Datum: x = 0 on the outer face of a screw shelf, y = 0 on the inner face of the slotted rear frame, z = 0 in the slot's middle; the strip runs toward -x and the shelf toward +y. Millimetres.

- Closes an unused card slot at the rear of a computer.
- Frame window: 14 wide in z, from x = -4.6 to -100.6.
- Shelf: M3 thread at y = 5.1, z = -9.2; the screw's flange is 8 across.
- Far end: a lip at x = -116.6 with an opening 11 wide, from y = -1.1 to 1.2. The case wall follows at x = -122.4.
- The next slots are 20.32 away on both sides. Their card brackets, 18.4 wide, must draw out along +x past this part.
- Fitted and removed by hand with one screw.
- 1,000 a year.

One screw and a hook are enough to hold a cover strip. It is laser cut from 0.76 mm DC01, folded once and plated with 8 µm of nickel, which hardly changes its fit.

The strip is 18.4 mm wide and covers the window by 2.2 mm on each side, with 1.9 mm left to the next bracket. At the far end it narrows to a 10.2 mm tongue, which passes the lip's opening and reaches 3.4 mm beyond it.

The tab lies on the shelf and is 11.4 mm long. Its 4.4 mm notch is open at the end and gives the M3 screw 0.7 mm of play on each side. The notch lies in line with the strip's edge, so a small ear has to close its outer side. The ear reaches into the neighbour's path, so it starts 1.8 mm behind the frame's face, where the next bracket passes in front of it.

CAD program (FreeCAD, mm):

```python
"""Slot blank."""

import FreeCAD as App
import Part
from FreeCAD import Vector

BEND_R = 1.0  # inside radius
THIN = 0.76  # 22 gauge sheet
BRACKET_W, BRACKET_L, BRACKET_TAB, TONGUE_W, TONGUE_L = 18.4, 120, 11.4, 10.2, 7.3  # the ISA and PCI card bracket
BRACKET_HEAD, BRACKET_NECK, BRACKET_SCREW = (-10.7, 6.7), 2.9, (5.1, -BRACKET_W / 2)  # its tab is set over, and the screw's notch is in line with one edge
BRACKET_EAR = (1.8, -12.4)  # beyond the notch, 21.6 over all; it starts behind the bend, so that the next card draws out past it
BRACKET_NOTCH = 4.4


def plate(points):
    """Flat sheet from y = -THIN to y = 0, in front of the frame, with its outline given as (x, z)."""
    corners = [Vector(x, 0, z) for x, z in points]
    return Part.Face(Part.makePolygon(corners + corners[:1])).extrude(Vector(0, -THIN, 0))


low, high = BRACKET_HEAD

# Bent head: the neck, the bend and the tab
bend = Vector(-BEND_R, BEND_R, low)
inner = Part.makeCircle(BEND_R, bend, Vector(0, 0, 1), 270, 360)
outer = Part.makeCircle(BEND_R + THIN, bend, Vector(0, 0, 1), 270, 360)
section = Part.Wire([
    outer,
    Part.makePolygon([
        Vector(THIN, BEND_R, low),
        Vector(THIN, BRACKET_TAB, low),
        Vector(0, BRACKET_TAB, low),
        Vector(0, BEND_R, low),
    ]),
    inner,
    Part.makePolygon([
        Vector(-BEND_R, 0, low),
        Vector(-BRACKET_NECK, 0, low),
        Vector(-BRACKET_NECK, -THIN, low),
        Vector(-BEND_R, -THIN, low),
    ]),
])
head = Part.Face(section).extrude(Vector(0, 0, high - low))

ear = Part.makeBox(THIN, BRACKET_TAB - BRACKET_EAR[0], low - BRACKET_EAR[1], Vector(0, BRACKET_EAR[0], BRACKET_EAR[1]))

# Strip and tongue
x, w, half, neck = TONGUE_L - BRACKET_L, TONGUE_W / 2, BRACKET_W / 2, -BRACKET_NECK
blade = plate([(neck, low), (neck, high), (neck + high - half, half), (x, half), (x, -half), (neck + low + half, -half)])
tongue = plate([(x, w + 2), (x - 2, w), (1 - BRACKET_L, w), (-BRACKET_L, w - 1), (-BRACKET_L, 1 - w), (1 - BRACKET_L, -w), (x - 2, -w), (x, -w - 2)])

strip = head.multiFuse([ear, blade, tongue]).removeSplitter()

# Screw notch, open at the tab's end
screw_y, screw_z = BRACKET_SCREW
notch = Part.makeCylinder(BRACKET_NOTCH / 2, THIN + 2, Vector(-1, screw_y, screw_z), Vector(1, 0, 0))
notch = notch.fuse(Part.makeBox(THIN + 2, BRACKET_TAB, BRACKET_NOTCH, Vector(-1, screw_y, screw_z - BRACKET_NOTCH / 2)))

result = strip.cut(notch).removeSplitter()
Part.show(result)
```
